- Fixed outer ring of a robot joint reducer; it carries the turning output ring. 3,000 a year.
- Heights are from its rear face. The housing bore is 80 H7; the link's rim turns above 15 mm.
- Eight M4 screws on a 73 mm circle pass through from the front. Some housings instead bolt a front plate to it with eight M4, midway between.
- 40 rollers, 3.5 × 3.4 mm, crossed at 90°, run on a 59 mm circle at 5.7 mm, at up to 430 N each. They go in after the inner ring.
- The filling opening's plug is 6 mm, with a 7.2 mm, 90° head. A 3 × 12 dowel locks it at radius 36 and stands 1.5 mm out behind.
- Behind: a flange with a 61.99 mm spigot, 1.8 long, a 64 × 1 O-ring, and four M3 screws, in line with every second front-plate screw, reaching 4.8 mm in.
- Lip seal 58 × 64 × 3, centred at 11 mm; a 59 mm disc turns in front of it.
- Crash torque: 69.5 N m.

The rollers need a hard raceway and the screws need soft threads. So I turn the ring from 100Cr6 tube, drill and tap it soft, harden only the raceway, then grind and blacken it.

It is one piece, 14 mm wide, with a radial 6 mm hole for the rollers; a tilted roller is under 4.9 mm tall. The hole's 90° countersink stops the plug's head. The V groove leaves 2.2 mm of steel to the M4 holes. Its lands are 59.2 mm across, so on that side the flanks reach past the rollers' faces.

Scallops 7.5 mm wide and 3.7 deep take the 7 mm M4 heads and open to the rim. The four rear M3 holes share their lines with front M4 threads, and the drillings meet; both lie outside the O-ring.

The seal sits in a closed 2.8 mm groove behind a 61 mm mouth, squeezed by 0.2 mm in width. The O-ring groove is 0.8 deep, which squeezes the cord by 20%.

The part in build123d (millimetres):

```python
"""Outer ring."""

import math
from build123d import *

BREAK, FINE_BREAK = 0.3, 0.1  # lead-ins and edge breaks
PIN_ROOM = 1  # beyond a dowel in its blind hole
PITCH = {2.5: 0.45, 3: 0.5, 4: 0.7}  # ISO metric coarse
DRILL_POINT = 140
OUTER_D = 80
OUTER_W = 14
MOUNT_PCD = 73
MOUNT_COUNT = 8
MOUNT_HOLE, MOUNT_MOUTH = 4.5, 0.2  # ISO 273 medium, for M4
MOUNT_THREAD = 4
MOUNT_THREAD_DEPTH, MOUNT_DRILL_DEPTH = 6.4, 7.6
MOUNT_ANGLE = 180 / MOUNT_COUNT / 2  # the loading hole lies on +X, midway between a tapped hole and a scallop
SCALLOP_W = 7.5
SCALLOP_DEPTH = 3.7
OUTER_BORE = 60  # in front of the raceway's land: room for the seal's lip
BRIM_PILOT_D = 62  # H7
BRIM_PILOT_DEPTH = 2
SEAL_MOUTH_D = 61
SEAL_OD, SEAL_GROOVE_W = 64, 2.8  # a closed groove behind the narrow mouth
SEAL_WALL = 1.6  # in front of the groove
O_RING_BORE = 64
O_GROOVE_W, O_GROOVE_DEPTH = 1.5, 0.8  # squeezed 20%, filled 65%
RACE_PCD = 59
RACE_Z = 5.7  # above the outer ring's rear face
LAND_GAP = 0.2  # between the rings beside the raceway, so that the flanks reach past the rollers' faces
OUTER_LAND_D = RACE_PCD + LAND_GAP
LAND_END = 2.9  # in front of the raceway's middle; there both lands fall back at 45 degrees, clear of the seal
ROLLER_D = 3.5
RACE_PRELOAD = 0.002  # the channel is ground so much narrower than the rollers: no play
VEE = (ROLLER_D - RACE_PRELOAD) / math.sqrt(2)  # from the rollers' circle to the apex of either groove
RELIEF_W, RELIEF_DEPTH = 0.5, 0.1  # grinding relief and grease way, past the apex
PLUG_D = 6  # H7
PLUG_SEAT_DEPTH = 1.1
PLUG_PIN_D = 3
PLUG_PIN_L = 12
PLUG_PIN_PCD, PLUG_PIN_PRESS = 72, 0.01  # ring and plug are reamed as one; a light press, so that the pin can be drawn
PLUG_PIN_PROUD = 1.5
BRIM_SCREW = 3
BRIM_SCREW_COUNT = 4
BRIM_THREAD_DEPTH, BRIM_DRILL_DEPTH = 5.8, 7
SEAL_GROOVE_Z = OUTER_W - SEAL_WALL - SEAL_GROOVE_W / 2
O_GROOVE_R = O_RING_BORE / 2 + O_GROOVE_W / 2
PLUG_PIN_DEPTH = PLUG_PIN_L - PLUG_PIN_PROUD + PIN_ROOM


def polar(radius, angle):
    return radius * math.cos(math.radians(angle)), radius * math.sin(math.radians(angle))


def circle_of(pcd, count, start=0):
    return [polar(pcd / 2, start + 360 * k / count) for k in range(count)]


MOUNT_HOLES = circle_of(MOUNT_PCD, MOUNT_COUNT, -MOUNT_ANGLE)
MOUNT_THREADS = circle_of(MOUNT_PCD, MOUNT_COUNT, MOUNT_ANGLE)
BRIM_SCREWS = MOUNT_THREADS[1::MOUNT_COUNT // BRIM_SCREW_COUNT]
PLUG_PIN_AT = (PLUG_PIN_PCD / 2, 0)


def section(points):
    """A half section for revolving, from (radius, z) corners."""
    with BuildSketch(Plane.XZ) as sketch:
        Polygon(*points, align=None)
    return sketch.sketch


def drilled(d, depth, mouth=0.0, thread_d=0.0, thread_depth=0.0):
    """What a drill takes out below z = 0: countersunk mouth, thread at its major diameter, and the point."""
    top = (thread_d or d) / 2
    wall = [(top + mouth, 0), (top, -mouth)] if mouth else [(top, 0)]
    thread = [(top, -thread_depth), (d / 2, -thread_depth)] if thread_d else []
    with BuildPart() as hole:
        revolve(section([(0, 0), *wall, *thread, (d / 2, -depth), (0, -depth - d / 2 / math.tan(math.radians(DRILL_POINT / 2)))]), Axis.Z)
    return hole.part


def tapped(thread, thread_depth, drill_depth, mouth):
    return drilled(thread - PITCH[thread], drill_depth, mouth, thread, thread_depth)


def slot_edge(width, z, size):
    """What a chamfer mill takes off the edge of an open pocket in the face at z."""
    with BuildPart() as edge:
        with BuildSketch(Plane.XY.offset(z)):
            SlotCenterToCenter(width, width + 2 * size)
        extrude(amount=-2 * size, taper=45)
    return edge.part


def vee_groove(land_r, z, side):
    """Corners of a 90 degree raceway with its relief, from rear to front; side is 1 in the outer ring, -1 in the inner."""
    apex = RACE_PCD / 2 + side * VEE
    mouth, neck, floor = abs(apex - land_r), apex - side * RELIEF_W / 2, apex + side * RELIEF_DEPTH
    return [(land_r, z - mouth), (neck, z - RELIEF_W / 2), (floor, z - RELIEF_W / 2), (floor, z + RELIEF_W / 2), (neck, z + RELIEF_W / 2), (land_r, z + mouth)]


def land_step(land_r, beside_r, z):
    """Corners of the slope from the land of the raceway at z to the face in front of it."""
    return [(land_r, z + LAND_END), (beside_r, z + LAND_END + abs(beside_r - land_r))]


def outer_ring_section():
    r, pilot, land, bore, mouth, seat = OUTER_D / 2, BRIM_PILOT_D / 2, OUTER_LAND_D / 2, OUTER_BORE / 2, SEAL_MOUTH_D / 2, SEAL_OD / 2
    rear, front = SEAL_GROOVE_Z - SEAL_GROOVE_W / 2, SEAL_GROOVE_Z + SEAL_GROOVE_W / 2
    return [(pilot + BREAK, 0), (r - BREAK, 0), (r, BREAK), (r, OUTER_W - BREAK), (r - BREAK, OUTER_W), (mouth + BREAK, OUTER_W), (mouth, OUTER_W - 2 * BREAK),
            (mouth, front), (seat, front), (seat, rear), (bore, rear),  # groove of the lip seal
            *land_step(land, bore, RACE_Z)[::-1], *vee_groove(land, RACE_Z, 1)[::-1],
            (land, BRIM_PILOT_DEPTH + BREAK), (land + BREAK, BRIM_PILOT_DEPTH), (pilot, BRIM_PILOT_DEPTH), (pilot, BREAK)]


with BuildPart() as ring:
    revolve(section(outer_ring_section()), Axis.Z)
    with BuildSketch(Plane.XY.offset(OUTER_W)):  # scallops, open to the rim
        with PolarLocations(MOUNT_PCD / 2 + SCALLOP_W / 2, MOUNT_COUNT, -MOUNT_ANGLE):
            SlotCenterToCenter(SCALLOP_W, SCALLOP_W)
    extrude(amount=-SCALLOP_DEPTH, mode=Mode.SUBTRACT)
    with PolarLocations(MOUNT_PCD / 2 + SCALLOP_W / 2, MOUNT_COUNT, -MOUNT_ANGLE):
        add(slot_edge(SCALLOP_W, OUTER_W, BREAK), mode=Mode.SUBTRACT)
    with Locations(*[(x, y, OUTER_W - SCALLOP_DEPTH) for x, y in MOUNT_HOLES]):
        CounterSinkHole(MOUNT_HOLE / 2, MOUNT_HOLE / 2 + MOUNT_MOUTH, counter_sink_angle=90)
    with Locations(*[(x, y, OUTER_W) for x, y in MOUNT_THREADS]):
        add(tapped(MOUNT_THREAD, MOUNT_THREAD_DEPTH, MOUNT_DRILL_DEPTH, BREAK), mode=Mode.SUBTRACT)
    with Locations(*[Plane((x, y, 0), z_dir=(0, 0, -1)) for x, y in BRIM_SCREWS]):
        add(tapped(BRIM_SCREW, BRIM_THREAD_DEPTH, BRIM_DRILL_DEPTH, FINE_BREAK), mode=Mode.SUBTRACT)
    with BuildSketch():  # O-ring groove
        Circle(O_GROOVE_R + O_GROOVE_W / 2)
        Circle(O_GROOVE_R - O_GROOVE_W / 2, mode=Mode.SUBTRACT)
    extrude(amount=O_GROOVE_DEPTH, mode=Mode.SUBTRACT)
    with Locations(Plane((OUTER_D / 2, 0, RACE_Z), z_dir=(1, 0, 0))):  # loading hole for the rollers
        CounterSinkHole(PLUG_D / 2, PLUG_D / 2 + PLUG_SEAT_DEPTH, (OUTER_D - RACE_PCD) / 2, counter_sink_angle=90)
    with Locations(Plane((*PLUG_PIN_AT, 0), z_dir=(0, 0, -1))):
        add(drilled(PLUG_PIN_D - PLUG_PIN_PRESS, PLUG_PIN_DEPTH, BREAK), mode=Mode.SUBTRACT)

result = ring.part
```
